Design the hidden stiffener that keeps a leather case's body oval. Heights are from the case's underside.

The leather skin surrounds it at radius 33.5 mm about two end centres 55 mm apart. The skin's seam is at the rear middle, and its inside heel, radius 2.5 mm, starts to curve in at 4 mm. A floor board, cut to suit, plugs the lower end. The top is level with the skin's rim at 53 mm, where a lid lands at radius 33.2 to 34.2 mm with up to 50 N. Inside, a 2 mm collar must still pass a lens unit 60 mm wide.

Hardware placed by holes in the skin goes through: 3 mm rivets at the rear, 8.5 mm either side of the middle, 41.5 mm up; 3 mm rivets at each end, 18 degrees either side of the long axis, 13 and 43 mm up; and a 3.3 mm post at the front middle, 36 mm up. Inside, each rivet is set over a 7 mm washer and the post has an 11 mm base; these bear on the stiffener. Expect some damp. 5,000 a year.

Stiffness at little thickness points to board. A 1 mm card strip, cut on a steel-rule die and wrapped on an oval mandrel, leaves a bore of 32.5 mm radius. With the collar in, the mouth is 61 mm wide and the lens unit passes.

The lid's edge overlaps the card by 0.3 mm and the skin by the rest. If the card took all 50 N, the stress would be 50 / (320 x 0.3) = 0.5 N/mm².

The strip runs from 2.5 to 53 mm. Its foot beds 0.4 mm into the damp heel. Its joint is at the front, 20 mm from the middle: clear of the post, and far from the skin's seam, which it has to back.

Wrapped card never lies exactly where it should. All eleven holes are therefore 4.5 mm, which allows 0.75 mm of error at the rivets and 0.6 mm at the post. The washers and the post's base still cover them. The top edge is dyed and sealed against damp.

CAD program (CadQuery, mm):

```python
"""Body core."""

import cadquery as cq

SPAN = 55
RADIUS = 35
JOINT = 53  # where the lid lands on the body
SEAM = 0.25  # gap of a butt seam
CORE_SEAM = (20, 1)
HIDE = 1.5
CARD = 1
CORE_FOOT = 2.5  # the core ends in the heel
CORE_R = RADIUS - HIDE
CORE_HOLE = 4.5  # the skin's holes place the hardware; after wrapping, the card may lie 0.75 off at the rivets and 0.6 at the post
SHELL = HIDE + CARD
SNAP_Z = 36
BODY_ROW = 41.5
BODY_PITCH = 17
LOOP_ANGLE = 18
LOOP_LOW = 13
LOOP_HIGH = 43
ENDS = (180, 0)
HINGE_BODY_HOLES = [(i * BODY_PITCH / 2, BODY_ROW) for i in (-1, 1)]


def oval(r, z0, z1):
    return (
        cq.Workplane("XY", origin=(0, 0, z0))
        .slot2D(SPAN + 2 * r, 2 * r)
        .extrude(z1 - z0)
    )


def sleeve(r, thick, z0, z1, seam):
    """A strip wrapped round the oval, its ends butted."""
    gap = (
        cq.Workplane("XY", origin=(seam[0], seam[1] * r, z0))
        .box(SEAM, r, z1 - z0, centered=(True, True, False))
    )
    return oval(r, z0, z1).cut(oval(r - thick, z0, z1)).cut(gap)


rear_holes = (
    cq.Workplane("XZ", origin=(0, -CORE_R, 0))
    .pushPoints(HINGE_BODY_HOLES)
    .circle(CORE_HOLE / 2)
    .extrude(-SHELL)
)

snap_hole = (
    cq.Workplane("XZ", origin=(0, CORE_R, 0))
    .center(0, SNAP_Z)
    .circle(CORE_HOLE / 2)
    .extrude(SHELL)
)

loop_holes = (
    cq.Workplane("YZ", origin=(CORE_R, 0, 0))
    .pushPoints([(0, LOOP_HIGH), (0, LOOP_LOW)])
    .circle(CORE_HOLE / 2)
    .extrude(-SHELL)
)

result = sleeve(CORE_R, CARD, CORE_FOOT, JOINT, CORE_SEAM).cut(rear_holes).cut(snap_hole)

for turn in ENDS:
    for side in (-1, 1):
        result = result.cut(
            loop_holes.rotate((0, 0, 0), (0, 0, 1), side * LOOP_ANGLE)
            .translate((SPAN / 2, 0, 0))
            .rotate((0, 0, 0), (0, 0, 1), turn)
        )
```
